A driverless vehicle docks against a 48 V, 100 A charger. This part holds its four brass contacts and insulates them from the steel body.

Datum: the pattern's centre.

- Two power contacts, 115 × 22 × 6 mm, at ±35 mm in height; each has an M8 stud at its middle pointing back, and M3 screws at ±46 mm
- Two pilot contacts, 52 × 17 × 6 mm, at ±40 mm sideways; M3 screws 15 mm either side of each one's middle, the inner ones serving as terminals at the back
- Contact corners have a 2 mm radius, and the contacts must stand proud
- Steel bracket behind, with a window 90 wide × 100 high and M6 threads at ±67, ±21 mm
- The charger presses on the contacts at each docking
- 30 a year

Black acetal insulates, mills cleanly and takes threads, and 30 a year doesn't pay for a mould. The block is 164 × 106 × 24 with corners of radius 22.

Each contact lies in a pocket 4 deep with 0.2 of room all round. The pocket's walls take sideways push from docking, and 2 mm of brass stands proud for the charger. Between power and pilot contacts about 15 mm of plastic remains.

The studs and the pilot terminals go right through, into the bracket's window. The other M3 screws lie at the window's edge or outside it, with steel behind them. Their holes are therefore blind, 12 deep, and leave 8 mm of plastic between thread and bracket.

Four M6 screws hold the block, their heads sunk in counterbores 6.5 deep so that nothing but the contacts meets the charger. The face is milled first, with pockets, counterbores and edge chamfer in one clamping.

CAD program (build123d, mm):

```python
"""Charging block."""

from build123d import *

BLOCK_SIZE = (164, 106)
BLOCK_R = 22
BLOCK_T = 24
BLOCK_SCREWS = [(a * 67, b * 21) for a in (-1, 1) for b in (-1, 1)]
POWER_CONTACT, POWER_AT, POWER_SCREW = (115, 22), 35, 46
PILOT_CONTACT, PILOT_AT, PILOT_SCREW = (52, 17), 40, 15
CONTACT_SUNK = 4
CONTACT_R = 2
CONTACT_HOLE = 12
CLEAR = {2.2: 2.4, 3: 3.4, 4: 4.5, 5: 5.5, 6: 6.6, 8: 9, 10: 11, 12: 13.5, 16: 17.5}  # ISO 273 medium
COUNTERBORE = {6: (11, 6.5), 8: (14, 8.5)}
CUT = Mode.SUBTRACT
BOTH = (-1, 1)


def oblong(size, radius=0, at=((0, 0),), z=0):
    """Rectangles about the given points, at height z."""
    with BuildSketch(Plane.XY.offset(z)) as sketch:
        with Locations(*at):
            RectangleRounded(*size[:2], radius) if radius else Rectangle(*size[:2])
    return sketch.sketch


def boss(d, z0, z1, at=((0, 0),), plane=Plane.XY, mode=Mode.ADD):
    """Cylinders from z0 to z1 above a plane."""
    with Locations(*[plane.location * Pos(x, y, (z0 + z1) / 2) for x, y in at]):
        Cylinder(d / 2, abs(z1 - z0), mode=mode)


def bore(d, z0, z1, at=((0, 0),), plane=Plane.XY):
    boss(d, z0, z1, at, plane, CUT)


def counterbore(size, top, bottom, at):
    bore(CLEAR[size], bottom, top, at)
    bore(COUNTERBORE[size][0], top - COUNTERBORE[size][1], top, at)


POWER_CONTACTS = [(0, side * POWER_AT) for side in BOTH]
PILOT_CONTACTS = [(side * PILOT_AT, 0) for side in BOTH]
CONTACT_SCREWS = [(side * POWER_SCREW, y) for side in BOTH for _, y in POWER_CONTACTS] + [(side * (PILOT_AT + PILOT_SCREW), 0) for side in BOTH]
PILOT_TERMINALS = [(side * (PILOT_AT - PILOT_SCREW), 0) for side in BOTH]

floor = BLOCK_T - CONTACT_SUNK
with BuildPart() as block:
    extrude(oblong(BLOCK_SIZE, BLOCK_R), amount=BLOCK_T)
    chamfer(block.edges().group_by(Axis.Z)[-1], 1)
    for size, places in ((POWER_CONTACT, POWER_CONTACTS), (PILOT_CONTACT, PILOT_CONTACTS)):
        extrude(oblong([s + 0.4 for s in size], CONTACT_R + 0.2, places, floor), amount=CONTACT_SUNK, mode=CUT)
    counterbore(6, BLOCK_T, 0, BLOCK_SCREWS)
    bore(8.5, 0, floor, POWER_CONTACTS)
    bore(CLEAR[3], 0, floor, PILOT_TERMINALS)
    bore(3, floor - CONTACT_HOLE, floor, CONTACT_SCREWS)

result = block.part
```
